Two scissor blades need a pin to turn on, one per pair, 100,000 a year. Each blade has a 2.0 mm hole. The blades are slightly bowed and have to be held sprung together, with their outer faces 2.82 mm apart at the hole. They should turn with about 30 N mm of friction, and that has to be settable pair by pair, since the bow varies.

The worst load is a hard squeeze on something tough close to the pivot: 520 N across the pin, one blade against the other. Stay within 3 mm of the axis, and no more than 2 mm proud of either blade, because the folded scissors must stay under 7 mm thick. Fingers and cloth touch both ends. It'll see sweat and damp, and cost matters a lot.

A plain rivet formed at assembly does the whole job in one piece: the end is spun over until the blades turn at 30 N mm, which takes up the varying bow. A screw would need a thread and a lock.

I use 304 wire, which resists sweat and is soft enough to head cold. The shank is 1.95 mm as set, which leaves 0.05 mm of play in the holes. The made head is flat, 3.4 mm across and 0.6 mm high; the spun end is smaller, 2.6 mm by 0.4 mm, so less metal has to be moved at assembly. Both have rims rounded to 0.25 mm for fingers and cloth.

The weak spot is shear: 520 N on 3.0 mm² is 174 MPa, while annealed 304 yields in shear at about 120. The pin depends on hardening from cold work, so this load has to be tested before the hole size is frozen.

The model, in CadQuery:

```python
"""Pivot rivet."""

import cadquery as cq

BLADE_T = 1.5  # strip
FACE_STOCK = 0.1  # ground off the inner face
PAD_T = BLADE_T - FACE_STOCK
HOLE_D = 2.0  # all rivet holes
POINT = (0.2, 32.4, 0.1)
RIDE_Y, BOW = -10, 0.08  # the set, unloaded: one arc from ride to point; the edges bear with 10 N, falling to 1 near the point
SHANK_D = HOLE_D - 0.05
PIVOT_HEAD_D, PIVOT_HEAD_H = 3.4, 0.6
PIVOT_END_D, PIVOT_END_H = 2.6, 0.4
HEAD_EDGE_R = 0.25
PIVOT_DRAW = 0.1  # the heads spring the bowed blades together by this, and are drawn into them
PIVOT_SEAT = PAD_T + 4 * BOW * -RIDE_Y * POINT[1] / (POINT[1] - RIDE_Y) ** 2 - PIVOT_DRAW / 2  # where the heads bear


body = (
    cq.Workplane("XY")
    .circle(SHANK_D / 2)
    .extrude(PIVOT_SEAT, both=True)
    .faces(">Z")
    .workplane()
    .circle(PIVOT_END_D / 2)
    .extrude(PIVOT_END_H)
    .faces("<Z")
    .workplane()
    .circle(PIVOT_HEAD_D / 2)
    .extrude(PIVOT_HEAD_H)
    .faces("<Z or >Z")
    .edges()
    .fillet(HEAD_EDGE_R)
)

result = body
```
